A robot's vertical axis is hollow, and its cables rise through the middle of a greased gear room. Design the part that keeps grease and cables apart. Heights are from the base's underside, on the axis.

- The reducer's output carrier has a 116 mm bore from 149 to 164 mm. Its underside, at 149, has four M5 threads on a 135 mm circle.
- The turret, bolted to that carrier, has a 116 mm bore from 256 mm up to its top at 280.
- Between them a gear sleeve of 118 mm bore spins round your part, 30 times as fast as the axis.

A 31 mm welding bundle and the motors' harness pass through and twist by up to 185° each way, so they want all the width they can get and no sharp edge. The part turns with the turret and carries no other load. We build 1,000 robots a year.

The bores either side fix the outside at just under 116 mm, so the wall decides how much room the cables get. I take 4 mm, which leaves a 108 mm passage. The part is turned from 6061-T6 hollow bar, which saves drilling out the middle.

Nothing may stick out into the spinning sleeve, which clears the tube by only 1 mm. The flange therefore sits below the carrier: 150 mm across, 5 mm thick, with four holes for M5 screws. The tube goes in from underneath and ends level with the turret's top at 280 mm.

Two O-ring grooves, at 157 and 266 mm, fall inside the two fixed bores and shut off the grease at both ends. They are 1.6 mm deep for a 2 mm cord, a squeeze of 20%, and leave 2.4 mm of wall. Both mouths are rounded to 2.5 mm, because the cables rub there as they twist.

CAD program (CadQuery, mm):

```python
"""Cable tube."""

import cadquery as cq

SLIP = 0.02
CLEARANCE = {4: 4.5, 5: 5.5, 6: 6.6, 8: 9, 10: 11, 12: 13.5, 16: 17.5, 20: 22}
GROOVE_DEPTH = 1.6
GROOVE_WIDTH = 2.8

RING_BOTTOM = 149
PASSAGE, TUBE_OUTSIDE, TUBE_FLANGE, TUBE_TOP, TUBE_MOUTH = 108, 116, (150, 5), 280, 2.5
TUBE_SEAL_HEIGHTS = (157, 266)


def level(z):
    return cq.Workplane("XY", origin=(0, 0, z))


def shaft_groove(bore, middle):
    """For the O-ring on a spigot that enters that bore."""
    return (
        level(middle - GROOVE_WIDTH / 2)
        .circle(bore / 2 + 1)
        .circle(bore / 2 - GROOVE_DEPTH)
        .extrude(GROOVE_WIDTH)
    )


bore, r, rim, low = PASSAGE / 2, TUBE_OUTSIDE / 2 - 2 * SLIP, TUBE_FLANGE[0] / 2, RING_BOTTOM - TUBE_FLANGE[1]

flange = level(low).circle(rim).extrude(TUBE_FLANGE[1]).edges("%CIRCLE").chamfer(0.5)
spigot = level(RING_BOTTOM).circle(r).extrude(TUBE_TOP - RING_BOTTOM).edges(">Z").chamfer(1)
passage = level(low).circle(bore).extrude(TUBE_TOP - low)

tube = (
    flange.union(spigot)
    .cut(passage)
    .edges("%CIRCLE")
    .edges(cq.selectors.RadiusNthSelector(0))
    .fillet(TUBE_MOUTH)
)

for height in TUBE_SEAL_HEIGHTS:
    tube = tube.cut(shaft_groove(TUBE_OUTSIDE, height))

screw_holes = (
    level(low)
    .polarArray(135 / 2, 0, 360, 4)
    .circle(CLEARANCE[5] / 2)
    .extrude(TUBE_FLANGE[1] + 0.5)
)

result = tube.cut(screw_holes)
```
